- Carries everything in a small walking robot's body, 85 wide, 70 high (mm). Datum: body's middle; x left, y back, z up.
- Covers: 1 mm walls, meeting a 9.2 band at y 0. Chest screws x ±28.3 (roof), 0 (floor), y −8.6, seats z ±31.2. Back screws (x, z) ±13, 30.2 and ±36.5, −30.2, seat y 19.
- Four servos, case 22.3 x 11.8, ear holes 27.8 apart. Hips: shafts down, x ±22, ears z −24.1. Shoulders: shafts outward, z 20.5, ears x ±31.
- Battery 55 x 30 x 13, flat, rear y 8, centre z 1, swells 0.4 a side; slides out forwards.
- Board 1.2 thick, rear face y 19, screws ±36.5 at z 7.5 and −30.2.
- Coupling 9.9 x 4.4, ears 13.9 across, x −33.6, z −3.2.
- Neck Ø17 on top, screws x ±6, lead way 6.4 x 13.2.
- Limb leads are tied here.
- All screws into it: 2 mm tapping.
- One hip bears 3.9 N, up to 38 off its axis. Up to 50 °C.
- 40 a year.

Forty a year with this many seats in one piece means printing, in ABS for the 50 °C. It stands on its front face at y −11, so sleeve, servo boxes and the four lower posts rise from the bed without supports. Cells save weight, but it stays solid round the screws, because every screw cuts its thread in a 1.6 mm pilot.

The base is a ring whose band shows between the covers, with lips 0.2 mm inside their walls. Low down, two 1.2 mm decks run from side to side and hold the hip pockets. These are 10 mm deep, but 12.7 mm wide for a case of 11.8, so the ear screws hold the servo and the walls only catch it should they work loose. The leg's 3.9 N x 38 mm = 148 N mm tips the ears over their long edge, 5.9 mm from the screws: 148 / 5.9 = 25 N, or 13 N a screw. On 4 mm of full thread, 2 mm across, that is 0.5 MPa, where printed ABS bears over 10. Each pocket closes behind in a gable with 45° slopes, which needs no support.

The battery's sleeve grips 19 of its 30 mm with smooth walls and leaves the front free to pull. Under the roof a second skin ties neck block and shoulder boxes into a girder. Slotted bars and knobbed fingers take the ties.

CAD program (CadQuery, mm):

```python
"""Torso frame."""

import math
import cadquery as cq

HIP_X = 22
LEG_TOP = 49
TORSO_Z = 86.5  # middle of the torso, the origin here; like LEG_TOP and SHOULDER_Z, a height above the ground
SHOULDER_Z = 107
FORK_X = 44.4  # inner face of the shoulder fork
PLAY = 0.2  # between printed pieces
PILOT = 1.6
PILOT_DEPTH = 7
BOSS_D = 5
UNDER_HEAD = 2
LEAD_IN = 0.4
SKIN = 1
SERVO_L = 22.3
SERVO_AXIS = 5.9
SERVO_DOWN, SERVO_UP = 15.5, 6.8  # case below and above the ears' seat
EARS_L = 32
EAR_PITCH = 27.8
COLLAR_H = 4
SERVO_LEAD_Z = -11.5
SERVO_MID = SERVO_AXIS - SERVO_L / 2
EAR_HOLES = (SERVO_MID + EAR_PITCH / 2, SERVO_MID - EAR_PITCH / 2)
COLLAR_TOP = SERVO_UP + COLLAR_H
POCKET_L, POCKET_W, POCKET_CORNER = 23.8, 12.7, 1  # micro servo pocket, for cases up to 22.8 x 12.2
PILOT_WALL = 1  # between an ear screw's pilot and the pocket or its groove
POCKET_FAR = EAR_HOLES[1] + PILOT / 2 + PILOT_WALL
POCKET_MID, POCKET_NEAR = POCKET_FAR + POCKET_L / 2, POCKET_FAR + POCKET_L
LEAD_NOTCH_W, LEAD_GROOVE = 5, 2.5  # the lead's notch before the pilot, and the depth of its groove beside the pilot
LEAD_WINDOW = 4.5  # across the lead where it leaves the case
HORN_FACE = COLLAR_TOP + 2.6  # the servo horn's face toward the servo, from the ears' seat
END_PLAY = 0.5
TORSO_W, TORSO_H = 85, 70
WALL = 1  # of the covers
BAND_W, BAND_SUNK, BAND_CORNER = 9.2, 0.6, 2
FRAME_FRONT, FRAME_REAR = -11, 7.4  # ends of the lips
LIP_X, LIP_Z = TORSO_W / 2 - WALL - PLAY, TORSO_H / 2 - WALL - PLAY
HIP_SEAT = LEG_TOP + HORN_FACE - TORSO_Z
SHOULDER_SEAT, SHOULDER_UP = FORK_X - HORN_FACE, SHOULDER_Z - TORSO_Z
RIB, BOX_WALL, SHELF_Z, SIDE_TOP = 1.2, 1.6, 9.5, 31.5  # the frame's sides are open from the shelves up to SIDE_TOP
HIP_POCKET_DEPTH, HIP_GABLE_Y = 10, 5.5
SPAN = 11.6  # the frame's longest bridge with a free edge
CHEST_SCREWS = [(28.3, 1), (-28.3, 1), (0, -1)]  # x, and in the roof or the floor; driven from outside, beside the head and between the legs
CHEST_SCREW_Y, CHEST_SCREW_SUNK = -8.6, 1.8
CHEST_PAD_Z = TORSO_H / 2 - CHEST_SCREW_SUNK - UNDER_HEAD
WELL_D = 7  # round a sunk screw of a cover
ROOF_POSTS = [(s * 13, 30.2) for s in (1, -1)]
NECK_D = 17
NECK_SCREW_X, NECK_SUNK = 6, 1.2  # its two feet stand in a pocket of the frame
NECK_WAY = (6.4, 13.2, 1)  # passes a four-way JST XH plug
BATTERY, BATTERY_ROOM = (55, 30, 13), 0.4  # with room on each side to swell
SLEEVE_FLOOR, SLEEVE_REAR, SLEEVE_REAR_W = -5.9, 8, 48
COUPLING_AT = (-33.6, -3.2)  # x and z, in a panel beside the sleeve
COUPLING = (9.9, 4.4, 16.9)
COUPLING_EARS = 13.9
COUPLING_EAR = (0.8, 2.6)
COUPLING_CATCH = (1.4, 1.4, 3)
BOARD_T = 1.2
BOARD_FACE = 19
BOARD_PROP, POST_PILOT_DEPTH = 3, 8
BOARD_HOLE_X = 36.5
BOARD_HOLE_UP = 7.5
BOARD_HOLE_DOWN = -30.2
BACK_SCREWS = ROOF_POSTS + [(s * BOARD_HOLE_X, BOARD_HOLE_DOWN) for s in (1, -1)]
BOARD_SCREWS = [(s * BOARD_HOLE_X, BOARD_HOLE_UP) for s in (1, -1)]
FINGER, FINGER_KNOB, FINGER_X = (3, 2, 5.2), 0.3, 7
TIE_W = 2.5
TIE_T = 1
TIE_SLOT = (TIE_T + 1, TIE_W + 1)
GABLE_BAR_UP = 4.8  # the frame's bar, along the right slope of each gable
LEAD_GUARD = (12.5, 3.6)  # a rail behind the sleeve keeps the legs' leads off the board's pins: half its width, and the room under it, which passes a plug


def both(size, middle=0):
    return middle - size / 2, middle + size / 2


def block(xs, ys, zs):
    """A box between three pairs of limits."""
    middle = tuple(sum(pair) / 2 for pair in (xs, ys, zs))
    return cq.Workplane(origin=middle).box(*(abs(b - a) for a, b in (xs, ys, zs)))


def rod(start, way, d, length):
    """A boss or a hole, from start along way."""
    return cq.Workplane(cq.Plane(start, normal=way)).circle(d / 2).extrude(length)


COUPLING_SEAT = cq.Plane((COUPLING_AT[0], FRAME_FRONT, COUPLING_AT[1]), (0, 0, 1), (0, -1, 0))


def lead_groove(seat, side, depth):
    # The lead goes in ahead of its servo. It leaves the case into a notch, which leaves it 1.9 with the case held to the far end,
    # and runs on round the ear screw's pilot into a groove at that side
    wall, floor, edge = PILOT / 2 + PILOT_WALL, POCKET_NEAR + LEAD_GROOVE, POCKET_W / 2
    nose, flank = EAR_HOLES[0] - wall, wall * math.tan(math.radians(22.5))
    corners = [(0, -LEAD_NOTCH_W / 2), (nose, -LEAD_NOTCH_W / 2), (nose, flank), (floor, flank + floor - nose), (floor, edge), (0, edge)]
    return cq.Workplane(seat).polyline([(x, side * y) for x, y in corners]).close().extrude(-depth)


def ear_pilots(seat):
    return cq.Workplane(seat).pushPoints([(x, 0) for x in EAR_HOLES]).circle(PILOT / 2).extrude(-PILOT_DEPTH)


def servo_pocket(seat, side=1):
    # pocket for a micro servo's case, with the pilots of its ear screws
    return (
        cq.Workplane(seat)
        .center(POCKET_MID, 0)
        .rect(POCKET_L, POCKET_W)
        .extrude(-SERVO_DOWN - END_PLAY)
        .edges("|X")
        .fillet(POCKET_CORNER)
        .union(lead_groove(seat, side, LEAD_WINDOW / 2 - SERVO_LEAD_Z))
        .union(ear_pilots(seat))
    )


def tie_finger(root):
    # a knob at its tip keeps the tie on
    knob = (
        cq.Workplane(root)
        .workplane(offset=FINGER[2] - SKIN)
        .box(FINGER[0] + 2 * FINGER_KNOB, FINGER[1], SKIN, centered=(True, True, False))
    )
    return cq.Workplane(root).box(*FINGER, centered=(True, True, False)).union(knob)


def shoulder_seat(s):
    return cq.Plane((s * SHOULDER_SEAT, 0, SHOULDER_UP), (0, -1, 0), (s, 0, 0))


def hip_seat(s):
    return cq.Plane((s * HIP_X, 0, HIP_SEAT), (s, 0, 0), (0, 0, -1))


def hip_pocket(s, grow=0):
    """Closed behind by a gable, whose slopes take the case's rear corners and print without supports."""
    end = POCKET_L / 2
    half = [(end, -POCKET_W / 2), (end, HIP_GABLE_Y), (SPAN / 2, HIP_GABLE_Y + end - SPAN / 2)]
    outline = (
        cq.Workplane(origin=(s * (HIP_X + POCKET_MID), 0, HIP_SEAT))
        .polyline(half + [(-x, y) for x, y in half[::-1]])
        .close()
    )
    if grow:
        outline = outline.offset2D(grow, "intersection")
    return outline.extrude(HIP_POCKET_DEPTH)


def frame_finger(s):
    return cq.Plane((s * FINGER_X, NECK_D / 2, SHOULDER_UP + (POCKET_W + FINGER[1]) / 2), (1, 0, 0), (0, 1, 0))


def frame_bar(s):
    """The middle of a bar in the wall of a hip pocket's gable; a lead from the leg is tied to it."""
    slope, across = cq.Vector(1, 1, 0).normalized(), cq.Vector(-1, 1, 0).normalized()
    corner = cq.Vector(s * (HIP_X + POCKET_MID) - POCKET_L / 2, HIP_GABLE_Y, HIP_SEAT + HIP_POCKET_DEPTH / 2)
    return cq.Plane(corner + slope * GABLE_BAR_UP + across * (FINGER[1] / 2), slope, (0, 0, 1))


def post_top(x, z):
    """The back shell seats on the posts at the roof; the board lies on the others."""
    return BOARD_FACE if (x, z) in ROOF_POSTS else BOARD_FACE - BOARD_T


# a ring whose band shows between the covers
inner_x, inner_z = LIP_X - RIB, LIP_Z - RIB
band_x, band_z = TORSO_W / 2 - BAND_SUNK, TORSO_H / 2 - BAND_SUNK
hip_in, hip_out = both(POCKET_L, HIP_X + POCKET_MID)
hip_end, hip_side, hip_top = hip_out + BOSS_D, POCKET_W / 2 + BOX_WALL, HIP_SEAT + HIP_POCKET_DEPTH
sleeve_x, sleeve_roof = BATTERY[0] / 2 + BATTERY_ROOM, SLEEVE_FLOOR + BATTERY[2] + 2 * BATTERY_ROOM
ring, ears, (low, high) = (FRAME_FRONT, FRAME_REAR), both(EARS_L + 0.5, -SERVO_MID), both(POCKET_W, SHOULDER_UP)
lips = (
    block(both(2 * LIP_X), ring, both(2 * LIP_Z))
    .edges("|Y")
    .fillet(BAND_CORNER - band_x + LIP_X)
    .faces("|Y")
    .edges()
    .chamfer(LEAD_IN)
)
frame = (
    block(both(2 * band_x), both(BAND_W), both(2 * band_z))
    .edges("|Y")
    .fillet(BAND_CORNER)
    .faces("|Y")
    .edges()
    .chamfer(band_x - LIP_X)
    .union(lips)
    .cut(block(both(2 * inner_x), ring, both(2 * inner_z)))
)

# the hip servos go in through the floor, into closed pockets in a beam whose two decks run from side to side
frame = (
    frame.cut(block(both(2 * hip_end), (-POCKET_W / 2, FRAME_REAR), (-band_z, -inner_z)))
    .union(block(both(2 * hip_end), ring, (HIP_SEAT, hip_top)))
    .union(block(both(2 * inner_x), ring, (HIP_SEAT, HIP_SEAT + RIB)))
    .union(block(both(2 * inner_x), ring, (hip_top - RIB, hip_top)))
)
for s in (1, -1):
    for x0, x1, y in ((0, hip_in - 2 * RIB, -BOSS_D / 2), (hip_in, hip_out, -hip_side), (hip_out + LEAD_GROOVE + RIB, hip_end, -BOSS_D / 2)):  # cells
        frame = frame.cut(block((s * x0, s * x1), (FRAME_FRONT, y), (HIP_SEAT + RIB, hip_top - RIB)))
    # a bar between two slots, through which a tie is drawn
    bar = cq.Workplane(frame_bar(s))
    frame = (
        frame.union(hip_pocket(s, BOX_WALL))
        .cut(hip_pocket(s))
        .cut(lead_groove(hip_seat(s), s, HIP_POCKET_DEPTH))
        .cut(bar.box(FINGER[0] + 2 * TIE_SLOT[0], 2 * FINGER[1], TIE_SLOT[1], combine=False))
        .union(bar.box(*FINGER, combine=False))
        .cut(ear_pilots(hip_seat(s)))
    )

# sleeve that holds the battery on five smooth faces; it stands on that beam and hangs from the shelves
battery_room = (
    block(both(2 * sleeve_x), (FRAME_FRONT, SLEEVE_REAR), (SLEEVE_FLOOR, sleeve_roof))
    .faces(">Y")
    .edges("|X")
    .chamfer((sleeve_roof - SLEEVE_FLOOR - SPAN) / 2)
)
sleeve = (
    block(both(2 * (sleeve_x + RIB)), (FRAME_FRONT, SLEEVE_REAR + RIB), (SLEEVE_FLOOR - BOX_WALL, sleeve_roof + RIB))
    .cut(battery_room)
    .faces("<Y")
    .edges("not (<X or >X or <Z or >Z)")
    .chamfer(LEAD_IN)
)
for s in (1, -1):
    sleeve = sleeve.cut(block((s * SLEEVE_REAR_W / 2, s * (sleeve_x + RIB)), (SLEEVE_REAR, SLEEVE_REAR + RIB), both(TORSO_H)))
frame = frame.union(sleeve).union(block(both(RIB), ring, (hip_top, SLEEVE_FLOOR - BOX_WALL)))

# prop behind the board, where the servos' plugs are pushed on
prop, under_guard = (sleeve_roof + RIB - BOARD_PROP, sleeve_roof + RIB), SLEEVE_REAR + RIB + LEAD_GUARD[1]
# the guard of the legs' leads crosses it
guard = block(both(2 * LEAD_GUARD[0]), (SLEEVE_REAR + RIB, under_guard + RIB), prop).cut(
    block(both(2 * (LEAD_GUARD[0] - RIB)), (SLEEVE_REAR, under_guard), prop)
)
frame = frame.union(guard).union(block(both(BOARD_PROP), (SLEEVE_REAR, BOARD_FACE - BOARD_T), prop))

# panel for the battery's coupling, with the Micro-Fit cut-out: the housing, slots for its ears, and a notch for its catch
coupling = cq.Workplane(COUPLING_SEAT)
frame = (
    frame.union(block((-inner_x, -sleeve_x - RIB), (FRAME_FRONT, FRAME_FRONT + BOX_WALL), (hip_top, SHELF_Z)))
    .cut(coupling.box(COUPLING[0] + 2 * PLAY, COUPLING[1] + 2 * PLAY, 2 * BOX_WALL, combine=False))
    .cut(coupling.box(COUPLING_EARS, COUPLING_EAR[1] + 2 * LEAD_IN, 2 * BOX_WALL, combine=False))
    .cut(
        coupling.box(
            COUPLING_CATCH[0] + 2 * LEAD_IN,
            COUPLING[1] / 2 + COUPLING_CATCH[1] + LEAD_IN,
            2 * BOX_WALL,
            centered=(True, False, True),
            combine=False,
        )
    )
)

# block under the neck
frame = frame.union(block(both(NECK_D), (FRAME_FRONT, NECK_D / 2), (high, inner_z))).cut(
    block(both(NECK_D - 2 * RIB), (FRAME_FRONT, -NECK_D / 2), (high + RIB, inner_z))
)
for s in (1, -1):
    frame = (
        # box for the shoulder servo, hung from the roof and tied to the sleeve and the side by a shelf
        frame.union(block((s * (SHOULDER_SEAT - PILOT_DEPTH), s * SHOULDER_SEAT), ears, (low - BOX_WALL, high + BOX_WALL)))
        .union(block((s * (SHOULDER_SEAT - RIB), s * SHOULDER_SEAT), ring, (SHELF_Z, inner_z)))
        .union(block((s * sleeve_x, s * inner_x), ring, (SHELF_Z - BOX_WALL, SHELF_Z)))
        # a second skin from the neck's block to that box makes a girder of the roof
        .union(block((s * (NECK_D / 2 - RIB), s * SHOULDER_SEAT), ring, (high, high + RIB)))
        .cut(block((s * inner_x, s * band_x), ring, (SHELF_Z, SIDE_TOP)))
        .cut(servo_pocket(shoulder_seat(s), s))
        .union(tie_finger(frame_finger(s)))
        .cut(rod((s * NECK_SCREW_X, 0, band_z), (0, 0, -1), PILOT, band_z - high))
    )

# posts for the board and the back shell, each tied to the ring or to a shelf
for x, z in BOARD_SCREWS + BACK_SCREWS:
    top = post_top(x, z)
    foot = 0 if (x, z) in ROOF_POSTS else FRAME_FRONT  # those at the roof stand between the girder's skins
    frame = frame.union(rod((x, foot, z), (0, 1, 0), BOSS_D, top - foot))
    if (x, z) in BACK_SCREWS:
        frame = frame.union(block(both(BOSS_D, x), (foot, FRAME_REAR), (high, inner_z) if z > 0 else (-inner_z, z)))
    frame = frame.cut(rod((x, top, z), (0, -1, 0), PILOT, POST_PILOT_DEPTH))

# seats of the chest's screws, and notches in the lip for its pads
for x, up in CHEST_SCREWS:
    frame = (
        frame.union(
            block(
                both(BOSS_D if up > 0 else 2 * hip_in, x),
                (FRAME_FRONT, -POCKET_W / 2),
                (high, CHEST_PAD_Z) if up > 0 else (-inner_z, HIP_SEAT),
            )
        )
        .cut(block(both(WELL_D + 2 * PLAY, x), (FRAME_FRONT, CHEST_SCREW_Y + WELL_D / 2 + PLAY), (up * CHEST_PAD_Z, up * band_z)))
        .cut(rod((x, CHEST_SCREW_Y, up * CHEST_PAD_Z), (0, 0, -up), PILOT, PILOT_DEPTH))
    )

# pocket for the neck's feet, and the way of the head's leads
neck_pocket = (
    cq.Workplane(origin=(0, 0, band_z))
    .circle(NECK_D / 2 + PLAY / 2)
    .extrude(-NECK_SUNK)
    .intersect(block(both(2 * NECK_D), both(BAND_W - PLAY), both(TORSO_H)))
)
neck_way = block(both(NECK_WAY[0]), both(NECK_WAY[1]), (high, band_z)).edges("|Z").fillet(NECK_WAY[2])
frame = frame.cut(neck_pocket).cut(neck_way)

result = frame
```
